Cover the electronics of an indoor quadcopter with a black helmet that also carries its camera. Datum: floor, midway between the motors; nose toward -y.

- Frame: posts end at z 28. Screws of 1.4 mm at (±23.3, 0) from above and (0, ±25) from below.
- Boards: a 30 mm square turned 45 degrees, top at z 33.7, with leads coiled above it.
- Camera: 14 mm wide, 5.5 mm deep, with an 8.2 mm lens that reaches 9.8 mm from the pivot; M2 threads in its sides, pivot at y -12.4, z 44.6; tilts 0 to 45 degrees by hand and must stop there.
- Antenna: 3.2 mm stem at y 15, z 46.2, leaning back 23 degrees.
- Visor: two 1.6 mm pegs from above at (±4.4, -10).
- Horns: tenons 2.06 x 1.66 mm, 2.4 mm long, entering forward at (±11.7, 6, 52.35).
- Propellers: 50.8 mm across, about (±30.05, ±30.05), up to z 27.8.

It falls 2 m with an 81 g craft. 20,000 a year.

A thin shell that gives way and recovers suits falls, so it is PP with a wall of 0.7 to 1 mm, injection moulded in black.

The camera hangs in a fork under the roof. Its 1.2 mm plates stand 14 mm apart, so the side screws clamp it and are also its pivot. Ribs stop it at both ends of the tilt. The vents in the cheeks let a screwdriver reach those screws.

The skirt arches up to z 30.7 over the front propellers. Open bays at the sides let out the board's corners, which reach farther than the cheeks. Ears 1.5 mm thick take the upper screws, and bosses at nose and tail take the lower ones.

Square sockets, 1.4 mm across, grip the round visor pegs on four flats. Four flats hold the antenna's stem the same way. Oblong sockets stop the horns from turning. Slides form the lens window, the cheek openings, the horn sockets and the antenna's leaning bore.

CAD program (CadQuery, mm):

```python
"""Canopy."""

import math
import cadquery as cq

STACK_PITCH = 25.5  # whoop board pattern, M2, set as a diamond
STACK_R = STACK_PITCH / math.sqrt(2)
EAR_R = 23.3
KEEL_Y = 25  # the canopy's nose and tail screws, driven from below
EAR_PILOT = 1.1
SKIRT_Z = 28
WALL = 0.7
CHEEKS = [
    (26, [(0, -28.2), (3.6, -27.4), (6.6, -24.9), (10.4, -20.4), (13.7, -15.9), (17.3, -10.1), (20.6, -4), (18.1, 4.2), (13.2, 10.7), (9.2, 17.3), (4.7, 23.5), (0, 25.7)]),
    (35, [(0, -27.3), (3.5, -26.6), (6.4, -24.3), (10.2, -20), (13.3, -15.5), (16.5, -9.8), (18.8, -3.8), (16.4, 3.1), (12.1, 9.8), (8.4, 15.7), (4.3, 20.6), (0, 22.2)]),
    (43, [(0, -26.4), (3.4, -25.7), (6.2, -23.7), (9.9, -19.6), (12.7, -15.2), (15.1, -9.6), (16.1, -3.5), (14, 2.5), (11.1, 8.3), (7.6, 13.6), (4, 17.6), (0, 19)]),
    (51, [(0, -25.5), (3.2, -24.9), (6, -23), (9.5, -19.2), (12.1, -14.8), (13.7, -9.4), (13.8, -3.4), (12.3, 2), (10, 7), (6.8, 11.6), (3.6, 15), (0, 16.1)]),
    (60, [(0, -24.5), (3, -24), (5.7, -22.2), (9, -18.7), (11.5, -14.4), (12.8, -9.2), (12.6, -3.3), (11.2, 1.6), (9, 6), (6.1, 10), (3.2, 12.8), (0, 13.7)]),
]
HELMET = [
    (25, [(0, -31), (11, -29), (21, -23), (28, -11), (28, 4), (22, 18), (12, 28), (0, 31)]),
    (33, [(0, -28.2), (9.6, -26.5), (18.4, -21), (24.4, -10.6), (24.4, 2.4), (18.8, 14.6), (10, 23.2), (0, 25.8)]),
    (40.5, [(0, -25.3), (8, -23.8), (15.4, -19), (20.4, -10.2), (20.2, 0.6), (15.2, 10.6), (8, 17.4), (0, 19.6)]),
    (46, [(0, -23.1), (6.6, -21.8), (12.8, -17.4), (16.8, -10), (16.4, -1), (12.2, 6.8), (6.4, 11.8), (0, 13.4)]),
    (50, [(0, -21.3), (5.4, -20.2), (10.4, -16.4), (13.3, -10), (13, -2.6), (9.6, 3.4), (5, 7), (0, 8)]),
    (53.5, [(0, -19.5), (4, -18.6), (7.6, -15.4), (9.6, -10), (9.4, -3.8), (7.2, 0.6), (3.8, 3), (0, 3.6)]),
    (56.3, [(0, -17.6), (2.5, -16.9), (4.7, -14.4), (5.8, -10), (5.7, -5), (4.5, -1.5), (2.4, 0), (0, 0.4)]),
    (58, [(0, -15.4), (1.1, -14.9), (1.9, -13.2), (2.3, -10), (2.3, -6.2), (1.9, -3.6), (1.1, -2.5), (0, -2.2)]),
]
SKIRT_ARCH = [(-25.5, 28), (-20, 30), (-14, 30.7), (-8.5, 28)]
BAY_ARCH = [(-3.4, 28), (-2.6, 36.5), (1.5, 40), (8.5, 40.6), (15, 37), (20, 28)]
LENS_WINDOW = (48.1, 6.2, 7.6)  # height of its middle, half width, half height
VENT = [(-20.4, 44.2), (-16, 46.4), (-10, 47), (-10, 42), (-11, 38.4)]
CHEEK_HOLE = (-3.3, 44, 2.1, 1.4, 40)  # middle, half length, half width, slant
SPINE = [(0, 55.8), (3, 53.7), (7, 51.3), (10.6, 50.3), (13, 47.3), (13, 40), (0, 48)]
SPINE_HALF, SPINE_HOLE = 5.2, (7.7, 1.9, 1.3)
EAR_D, EAR_T, EAR_RIM, EAR_HOLE, EAR_RELIEF = 6.2, 1.5, 2.3, 1.6, 3.6
EAR_ARM, EAR_RISE = [(16.6, -8.4), (17.8, -8.4), (20.3, -7.1), (25.2, -2.3), (21, 1), (19, -2.6)], 25  # the arm's plan, and how steeply its back rises into the cheek
SCOOP, SCOOP_R = (19.8, -4), 1.6  # a channel from here to the ear's screw
BOSS_D, BOSS_H, BOSS_PILOTS = 3.4, 4.5, (3.6, 9)  # for the tail and nose screws; the long pilot cores the nose boss out
BROW = [(-2.3, [(0, 58.2), (4.6, 57), (8.6, 54.5), (12.7, 50.9)], 48.6), (1.9, [(0, 55.8), (4.8, 55.2), (9, 54.5), (13.3, 53)], 49.4),
        (6, [(0, 56.4), (5, 56.1), (10, 55.1), (13.7, 53.6)], 51)]
NOTCH = [(8.3, 1.7), (10.3, 7)]
HORN_SEAM = 6
TENON = (11.7, 52.35, 2, 1.6)
TENON_L = 2.4
PEG_D = 1.6
PEG_GRIP = 0.2
VISOR_PEG = (4.4, -10, 55)
PIVOT_Y = -12.4
PIVOT_Z = 44.6
TILT_RANGE = (0, 45)
CAMERA_W = 14
CAMERA_L = 5.5
LENS_D = 8.2
LENS_REACH = 9.8
FORK_T, FORK_HALF, PIVOT_HOLE = 1.2, 2.8, 2.1
ANTENNA_Y, ANTENNA_Z, ANTENNA_LEAN = 15, 46.2, 23
STEM_D = 3.2
COLLAR = (7, 5.6)
CUP, LIP = (5.1, 4.8), (17.4, 41)  # the antenna's cup in the collar; where the cup's lip leaves the seat, and its slope
ANTENNA_SEAT = cq.Plane(
    (0, ANTENNA_Y, ANTENNA_Z),
    (1, 0, 0),
    (0, math.sin(math.radians(ANTENNA_LEAN)), math.cos(math.radians(ANTENNA_LEAN))),
)


def lofted(wires, ruled=False):
    """A solid through closed wires."""
    return cq.Workplane(obj=cq.Solid.makeLoft(wires, ruled))


def tapered(*levels):
    """A drafted block through levels (z, x0, x1, y0, y1)."""
    return lofted([cq.Wire.makePolygon([(x0, y0, z), (x1, y0, z), (x1, y1, z), (x0, y1, z)], close=True) for z, x0, x1, y0, y1 in levels], ruled=True)


def peg(at, low, high, d_low, d_high):
    """An upright drafted cylinder."""
    return (
        cq.Workplane("XZ", origin=(at[0], at[1], 0))
        .polyline([(0, low), (d_low / 2, low), (d_high / 2, high), (0, high)])
        .close()
        .revolve(360, (0, 0, 0), (0, 1, 0))
    )


def oval(plane, length, a, b, grow):
    """A drafted elliptic bar that stands on a plane; its half axes grow by grow[0] at the start and grow[1] at the end."""
    return (
        cq.Workplane(plane)
        .ellipse(a + grow[0], b + grow[0])
        .workplane(offset=length)
        .ellipse(a + grow[1], b + grow[1])
        .loft()
    )


def upright(y, z):
    """A level plane on the craft's middle."""
    return cq.Plane((0, y, z), (1, 0, 0), (0, 0, 1))


def rounded(points, corners):
    """A closed polygon with some corners (number, radius) rounded."""
    wire = cq.Wire.makePolygon(points, close=True)
    for k, r in corners:
        corner = min(wire.Vertices(), key=lambda v: (v.Center() - cq.Vector(points[k])).Length)
        wire = wire.fillet2D(r, [corner])
    return wire


def square_socket(low, high, draft):
    """A drafted square hole for a trim peg; the corners take up what the flats displace."""
    half = (PEG_D - PEG_GRIP) / 2
    return tapered((low, *(-half, half) * 2), (high, *(-half - draft, half + draft) * 2))


def outline(z, half, inset):
    """A closed symmetric curve through a half outline, moved inward by inset."""
    ring = [cq.Vector(x, y, z) for x, y in half[::-1] + [(-x, y) for x, y in half[1:-1]]]
    along = [(ring[(k + 1) % len(ring)] - p).normalized() + (p - ring[k - 1]).normalized() for k, p in enumerate(ring)]
    points = [p + cq.Vector(t.y, -t.x, 0).normalized() * inset for p, t in zip(ring, along)]
    return cq.Wire.assembleEdges([cq.Edge.makeSpline(points, periodic=True, parameters=list(range(len(points) + 1)))])


def helmet(inset=0.0):
    return lofted([outline(z - inset, half, inset) for z, half in HELMET])


def hull(inset=0.0):
    """The canopy's body above its skirt; with an inset, the room in it."""
    return (
        lofted([outline(z - inset / 2, half, inset * 1.1) for z, half in CHEEKS])
        .intersect(helmet(inset))
        .intersect(cq.Workplane("XY", origin=(0, 0, SKIRT_Z - inset)).rect(100, 100).extrude(50))
    )


def arches():
    """The arch of the skirt over the front propellers, and the open bay behind the ears."""
    cut = cq.Workplane("YZ")
    for arch in (SKIRT_ARCH, BAY_ARCH):
        cut = (
            cut.moveTo(*arch[0])
            .spline(arch[1:], includeCurrent=True)
            .lineTo(arch[-1][0], SKIRT_Z - 1)
            .lineTo(arch[0][0], SKIRT_Z - 1)
            .close()
            .extrude(30, both=True)
        )
    return cut


def ears():
    """Screw tabs at both sides, on arms that rise into the cheeks; relieved for the board stack."""
    high = 7
    arm = lofted([rounded([(x - lean, y + lean, z) for x, y in EAR_ARM], [(2, 4)]) for z, lean in ((SKIRT_Z, 0), (SKIRT_Z + high, 0.2))], ruled=True)
    along = cq.Plane((EAR_R, 0, SKIRT_Z), (-1, -1, 0), (-1, 1, 0))
    rise = (
        cq.Workplane(along)
        .polyline([(-4, 0), (12, 0), (12, EAR_RIM + 10 * math.tan(math.radians(EAR_RISE))), (2, EAR_RIM), (-4, EAR_RIM)])
        .close()
        .extrude(6, both=True)
    )
    return (
        arm.intersect(rise)
        .union(peg((EAR_R, 0), SKIRT_Z, SKIRT_Z + EAR_RIM, EAR_D, EAR_D - 0.2))
        .cut(peg((STACK_R, 0), SKIRT_Z, SKIRT_Z + high, 2 * EAR_RELIEF, 2 * EAR_RELIEF + 0.2))
        .cut(channel(SCOOP, (EAR_R, 0), (SKIRT_Z + EAR_T, SCOOP_R), (SKIRT_Z + high, SCOOP_R + 0.3)))
        .mirror("YZ", union=True)
    )


def channel(start, end, low, high):
    """A drafted, round-ended bar between two places in plan, from low to high, each (z, radius)."""
    (x0, y0), (x1, y1) = start, end
    (z0, r0), (z1, r1) = low, high
    length = math.hypot(x1 - x0, y1 - y0)
    return (
        cq.Workplane(cq.Plane(((x0 + x1) / 2, (y0 + y1) / 2, z0), (x1 - x0, y1 - y0, 0), (0, 0, 1)))
        .slot2D(length + 2 * r0, 2 * r0)
        .workplane(offset=z1 - z0)
        .slot2D(length + 2 * r1, 2 * r1)
        .loft(ruled=True)
    )


def tail_boss():
    """Stands on the outside of the tail, under the antenna."""
    return channel((0, KEEL_Y - 2), (0, KEEL_Y), (SKIRT_Z, BOSS_D / 2), (SKIRT_Z + BOSS_H, BOSS_D / 2 - 0.1)).cut(hull(WALL / 2))


def boss_pilots():
    tail, nose = [peg((0, y), SKIRT_Z, SKIRT_Z + deep, EAR_PILOT + 0.05, EAR_PILOT - 0.05) for y, deep in zip((KEEL_Y, -KEEL_Y), BOSS_PILOTS)]
    return tail.union(nose)


def ribs():
    """The camera's fork, its stops at both ends of the tilt, and the bosses for the visor's pegs and the nose and tail screws."""
    x, y, top = CAMERA_W / 2, PIVOT_Y, 60
    lean = (top - PIVOT_Z) * math.tan(math.radians(0.7))
    low = PIVOT_Z - FORK_HALF
    front = y - CAMERA_L / 2
    tilt = math.radians(TILT_RANGE[1])
    up = cq.Vector(0, -math.cos(tilt), math.sin(tilt))
    over = cq.Vector(0, math.sin(tilt), math.cos(tilt))
    touch = [cq.Vector(0, y, PIVOT_Z) + up * s + over * (LENS_D / 2) for s in (7.2, LENS_REACH - 0.6)]
    corners = list(zip((-1, 1, 1, -1), (touch[0], touch[0], touch[1], touch[1]), (0.1, 0.1, -0.1, -0.1)))
    stop = lofted([
        cq.Wire.makePolygon([(s * 0.45, p.y, p.z) for s, p, d in corners], close=True),
        cq.Wire.makePolygon([(s * 0.55, p.y + d, top) for s, p, d in corners], close=True),
    ], ruled=True)
    inside = (
        tapered((low, x + 0.03, x + FORK_T - 0.03, y - FORK_HALF + 0.6, y + FORK_HALF - 0.6), (PIVOT_Z + 1.8, x + 0.0, x + FORK_T + 0.02, y - FORK_HALF, y + FORK_HALF), (top, x - lean, x + FORK_T + lean, y - FORK_HALF - 1.4, y + FORK_HALF + 1))
        .union(tapered((PIVOT_Z + 5.5, x - 1.8, x + 0.6, front - 1, front), (top, x - 2, x + 0.6, front - 1.2, front + 0.12)))
        .union(peg(VISOR_PEG[:2], VISOR_PEG[2], top, 2 * PEG_D, 2 * PEG_D + 0.2))
        .mirror("YZ", union=True)
        .union(stop)
    )
    for way in (1, -1):
        inside = inside.union(channel((0, way * KEEL_Y), (0, way * (KEEL_Y + 4)), (SKIRT_Z, BOSS_D / 2 - 0.1), (LENS_WINDOW[0], BOSS_D / 2 + 0.1)))
    return inside.intersect(hull(WALL / 2))


def notch():
    """Parts the back of the brow into the roots of the two horns."""
    sections = []
    for z, draft in ((34, -0.2), (60, 0.1)):
        half = [(x + draft, y - draft, z) for x, y in NOTCH]
        sections.append(rounded(half + [(-x, y, z) for x, y, z in half[::-1]], [(0, 1.5), (3, 1.5)]))
    return lofted(sections, ruled=True)


def seat(y):
    """The height of the antenna's seat."""
    return ANTENNA_Z + (ANTENNA_Y - y) * math.tan(math.radians(ANTENNA_LEAN))


def crest():
    """What stands on the shell: brow, horn roots, spine and antenna collar."""
    sections = []
    for y, arch, under in BROW:
        top = [cq.Vector(-x, y, z) for x, z in arch[:0:-1]] + [cq.Vector(x, y, z) for x, z in arch]
        foot = [top[-1], cq.Vector(arch[-1][0] - 0.2, y, under), cq.Vector(0, y, under - 0.5), cq.Vector(0.2 - arch[-1][0], y, under), top[0]]
        sections.append(cq.Wire.assembleEdges([cq.Edge.makeSpline(top, parameters=list(range(len(top)))), *(cq.Edge.makeLine(p, q) for p, q in zip(foot, foot[1:]))]))
    brow = lofted(sections).cut(notch())
    spine = (
        cq.Workplane("YZ")
        .polyline(SPINE)
        .close()
        .extrude(SPINE_HALF + 1, both=True)
        .intersect(tapered((40, -SPINE_HALF - 0.8, SPINE_HALF + 0.8, -1, 14), (58, -SPINE_HALF + 0.6, SPINE_HALF - 0.6, -1, 14)))
    )
    crown = (ANTENNA_Y - CUP[1] + 1, seat(LIP[0]) + (LIP[0] - ANTENNA_Y + CUP[1] - 1) * math.tan(math.radians(LIP[1])))
    collar = oval(upright(ANTENNA_Y - 0.6, 38), 14, *COLLAR, (0.2, -0.3)).intersect(
        cq.Workplane("YZ")
        .polyline([(8, 37), (22, 37), (22, seat(22)), (LIP[0], seat(LIP[0])), crown, (8, crown[1])])
        .close()
        .extrude(COLLAR[0] + 1, both=True)
    )
    return brow.add(spine).add(collar)


def antenna_cup():
    return oval(upright(ANTENNA_Y + 0.3, 42), 14, *CUP, (0, 0.25)).intersect(cq.Workplane(ANTENNA_SEAT).rect(60, 60).extrude(30))


def room():
    """The inside of the shell, with the collar cored out round the antenna's boss."""
    middle = (0, ANTENNA_Y - 0.6)
    return (
        oval(upright(middle[1], 36), 14, *COLLAR, (-0.8, -1.3))
        .intersect(cq.Workplane(ANTENNA_SEAT).workplane(offset=-1.1).rect(60, 60).extrude(-30))
        .cut(peg(middle, 36, 50, STEM_D + 2.1, STEM_D + 2.6))
        .union(hull(WALL))
    )


def top_cuts():
    """Openings made from above: the hole in the spine, holes for the visor's pegs and for the ears' screws."""
    y, a, b = SPINE_HOLE
    return (
        square_socket(VISOR_PEG[2], 60, 0.04)
        .translate((VISOR_PEG[0], VISOR_PEG[1], 0))
        .union(peg((EAR_R, 0), SKIRT_Z, SKIRT_Z + EAR_T, EAR_HOLE, EAR_HOLE + 0.1))
        .mirror("YZ", union=True)
        .union(oval(upright(y, 46.5), 13.5, a, b, (-0.15, 0.55)))
    )


def lens_window():
    z, a, b = LENS_WINDOW
    return oval(cq.Plane((0, -17, z), (0, 0, 1), (0, -1, 0)), 23, b, a, (-0.2, 0.8))


def side_cuts():
    """The left cheek's vent and small hole, and the camera's pivot hole in line with the vent."""
    far = 40
    corners = [(2, 0.9), (3, 0.9), (4, 0.9), (0, 0.5)]
    near_end, far_end = [rounded([(x, y, z) for y, z in VENT], corners) for x in (CAMERA_W / 2 + FORK_T + 0.4, far)]
    vent = lofted([near_end, far_end.offset2D(0.8, "intersection")[0]], ruled=True)
    y, z, a, b, slant = CHEEK_HOLE
    slanted = cq.Plane((12, y, z), (0, math.cos(math.radians(slant)), math.sin(math.radians(slant))), (1, 0, 0))
    hole = oval(slanted, far - 12, a, b, (0, 0.45))
    pivot = (
        peg((0, 0), CAMERA_W / 2 - 0.5, far, PIVOT_HOLE - 0.02, PIVOT_HOLE + 1)
        .rotate((0, 0, 0), (0, 1, 0), 90)
        .translate((0, PIVOT_Y, PIVOT_Z))
    )
    return [vent, hole, pivot]


def horn_socket(beyond=0.01):
    """The socket for a horn's tenon. It has room at its end for the horn's gate scar."""
    x, z, wide, high = TENON
    return cq.Workplane("XZ", origin=(x, HORN_SEAM + beyond, z)).rect(wide, high).extrude(TENON_L + 0.6 + beyond)


def antenna_bore():
    """Four flats grip the antenna's stem."""
    flats = cq.Workplane(ANTENNA_SEAT).polygon(4, (STEM_D - PEG_GRIP) * math.sqrt(2)).extrude(-8)
    return cq.Workplane(ANTENNA_SEAT).circle(STEM_D / 2 + 0.15).extrude(-8).intersect(flats)


def make_canopy():
    canopy = (
        hull()
        .union(crest())
        .cut(arches())
        .cut(antenna_cup())
        .union(ears())
        .cut(room())
        .union(tail_boss())
        .union(ribs())
        .cut(top_cuts())
        .cut(boss_pilots())
        .cut(lens_window())
        .cut(antenna_bore())
        .cut(horn_socket().mirror("YZ", union=True))
    )
    for cut in side_cuts():
        canopy = canopy.cut(cut.mirror("YZ", union=True))
    return canopy


result = make_canopy()
```
